Turned by the handle of a spring-return switch, this part works two pushers and centres itself. z is forward from the panel face.

- Body: 11.3 mm hole, thrust face z -15.6; bore 17.8 mm. Lands up to z -10.6 must stop it at 45 degrees, 2 N m. A step at six o'clock, z -14.5, must bar reversed fitting.
- Cap: z 8.3, bore 12.8 mm.
- Handle hub: 10.5 mm at z -6.5, 10.8 at 8.15. Keys to radius 6.15 and z 4.8: 5.2 mm wide at three and nine, 2.2 wide 53 degrees above, 1.2 below. Barbs at three and nine, 5 mm wide, radius 5.95, z -4.5.
- Pusher pins: 2.2 mm, radius 5.65 outward, z -9.6, three and nine. Drive one 3.9 mm rearward against 10 N, hold the other, draw both back.
- Index ring, sprung rearward and free to slide forward: V ramps at twelve and six, root z -6.1, falling 3.4 mm per 45 degrees, radius 7.15 to 8.85, 30 N.

Light needs 7 mm. 200,000 yearly.

Everything here slides, so the rotor is acetal, injection moulded on a core pin with two side slides.

It is a 14 mm sleeve with an 8 mm light bore and an 11 mm journal at the rear. Each side has a closed track 1.5 mm deep, level one way and ramped the other, and the two are mirror images. The front wall drives a pin out and the rear wall brings it in. Each slide forms one track and one window for a barb, so no parting line crosses a track.

Two followers reach radius 8.7. Their noses, of 1.3 mm radius, ride in the Vs, and their flanks meet the lands at 45 degrees. At 2 N m each takes 2,000 / 7.95 / 2 = 126 N. The six o'clock follower ends at z -14.3 to clear the step; the other one can't.

The key notches stop at radius 6.2, which leaves 0.8 mm of unbroken wall outside them.

The part in CadQuery (millimetres):

```python
"""Cam rotor."""

import cadquery as cq
from math import atan, cos, radians, sin, tan

THROW = 45  # degrees to each side
STROKE, LIFT = 3.9, 3.4  # of a pusher and of the index ring at full throw
RAMP_SPAN = 60  # degrees, so that the stops act before a ramp ends
FIT = 0.05
PLAY = 0.15
GAP = 0.2
DRAFT, FILLET = 1, 0.4
SLOPE = tan(radians(DRAFT))
SHANK_R = 11
REAR_Z = -17
THRUST_Z = -15.6
STEP_Z = -14.5  # raised floor under the rotor's short follower
JOURNAL_R = 6.3
ARM_Z = -6.5
KEY_R, KEY_Z = 6.15, 4.8
KEYS = [(0, 5.2), (53, 2.2), (-53, 1.2)]  # angle and width on each arm, unequal so that it fits one way only
BARB_W = 5
BARB_Z = -4.5
LATCH_MARGIN = 0.15
ROTOR_R, LIGHT_R = 7, 4
ROTOR_Z, SPIGOT_R = 8.15, 5.5
SOCKET_R, SOCKET_Z, SOCKET_CONE, CORE_TAPER = 5.3, -6.8, 1, 0.15
TRACK_R = 5.5
PIN_R = 1.1
PIN_Z = -9.6
FOLLOWER_R, NOSE_R = 8.7, 1.3
ROTOR_BORE = [(SOCKET_R + CORE_TAPER, ROTOR_Z), (SOCKET_R, SOCKET_Z),
              (LIGHT_R + CORE_TAPER, SOCKET_Z - SOCKET_CONE), (LIGHT_R, REAR_Z)]
VEE_Z = -6.1


def stand_off(radius, rise, at):
    """Axial distance from the centre of a round follower to a ramp that rises so far over the throw."""
    return radius / cos(atan(rise / (radians(THROW) * at)))


def ramp(section, rise):
    """A section (r, z) swept from three o'clock toward twelve, falling by rise over the throw."""
    helix = cq.Wire.makeHelix(rise * 360 / THROW, rise * RAMP_SPAN / THROW, ROTOR_R)
    return (
        cq.Workplane("XZ")
        .polyline([(r, -z) for r, z in section])
        .close()
        .sweep(helix, isFrenet=True)
        .mirror("XY")
    )


def drive_keys(play=0):
    """The keys on the handle's hub or, with play, their notches inside the rotor."""
    depth = KEY_Z - ROTOR_Z - 4 * play
    top = cq.Workplane("XY", origin=(0, 0, ROTOR_Z))
    arms = cq.Workplane("XY")
    for angle, width in KEYS:
        arms = arms.union(
            top.transformed(rotate=(0, 0, angle))
            .center(KEY_R, 0)
            .rect(KEY_R, width + 2 * play)
            .extrude(depth, taper=DRAFT)
        )
    hub = cq.Workplane("XY", origin=(0, 0, ROTOR_Z)).circle(KEY_R + play).extrude(depth, taper=DRAFT)
    core = cq.Workplane("XY", origin=(0, 0, ROTOR_Z)).circle(LIGHT_R + FILLET).extrude(depth, taper=-DRAFT)
    return hub.intersect(arms).cut(core).mirror("YZ", union=True)


NOSE_Z = VEE_Z - stand_off(NOSE_R, LIFT, ROTOR_R + PLAY)


def follower_half_width(z):
    """The followers taper with the lands' draft, so that the stops meet face to face."""
    return NOSE_R - SLOPE * (NOSE_Z - z)


def cam_track():
    """Level below three o'clock; above it a helical wall drives the pin out and a straight one draws it in."""
    front, rear, out = PIN_Z + stand_off(PIN_R, STROKE, ROTOR_R), PIN_Z - PIN_R - PLAY, ROTOR_R + GAP
    section = [(TRACK_R, REAR_Z), (out, REAR_Z), (out, front), (TRACK_R, front)]
    knee = -PIN_R / 2
    walls = (
        cq.Workplane("YZ")
        .polyline([(-out, rear), (knee, rear), (knee + TRACK_R * sin(radians(THROW)), rear - STROKE),
                   (out, rear - STROKE), (out, 0), (-out, 0)])
        .close()
        .extrude(SHANK_R)
    )
    return (
        cq.Workplane("XZ")
        .polyline(section)
        .close()
        .revolve(RAMP_SPAN, (0, 0, 0), (0, -1, 0))
        .union(ramp(section, STROKE))
        .intersect(walls)
    )


root = follower_half_width(THRUST_Z)

# Two followers, the one at six o'clock cut short to pass over the body's step
followers = (
    cq.Workplane("XZ")
    .moveTo(NOSE_R, NOSE_Z)
    .threePointArc((0, NOSE_Z + NOSE_R), (-NOSE_R, NOSE_Z))
    .lineTo(-root, THRUST_Z)
    .lineTo(root, THRUST_Z)
    .close()
    .extrude(SHANK_R, both=True)
    .intersect(cq.Workplane("XY").circle(FOLLOWER_R).circle(JOURNAL_R).extrude(-REAR_Z, both=True))
    .cut(
        cq.Workplane("XY", origin=(0, -SHANK_R, REAR_Z))
        .box(SHANK_R, SHANK_R, STEP_Z + GAP - REAR_Z, centered=(True, False, False))
    )
)

# Sleeve with a journal at its rear end, open for the light
sleeve = (
    cq.Workplane("XZ")
    .polyline([(SPIGOT_R, REAR_Z), (SPIGOT_R, THRUST_Z), (ROTOR_R, THRUST_Z), (ROTOR_R, ROTOR_Z), *ROTOR_BORE])
    .close()
    .revolve(360, (0, 0, 0), (0, 1, 0))
)
track = cam_track()
rotor = followers.union(sleeve).cut(track).cut(track.mirror("YZ"))

# Notches for the handle's keys, inside an unbroken wall, and windows for its barbs
windows = (
    cq.Workplane("XY", origin=(0, 0, (ARM_Z + BARB_Z + LATCH_MARGIN) / 2))
    .box(2 * SHANK_R, BARB_W + 2 * FILLET, BARB_Z - ARM_Z + LATCH_MARGIN)
    .edges("|X")
    .fillet(FILLET)
)
rotor = rotor.cut(drive_keys(FIT)).cut(windows)

result = rotor
```
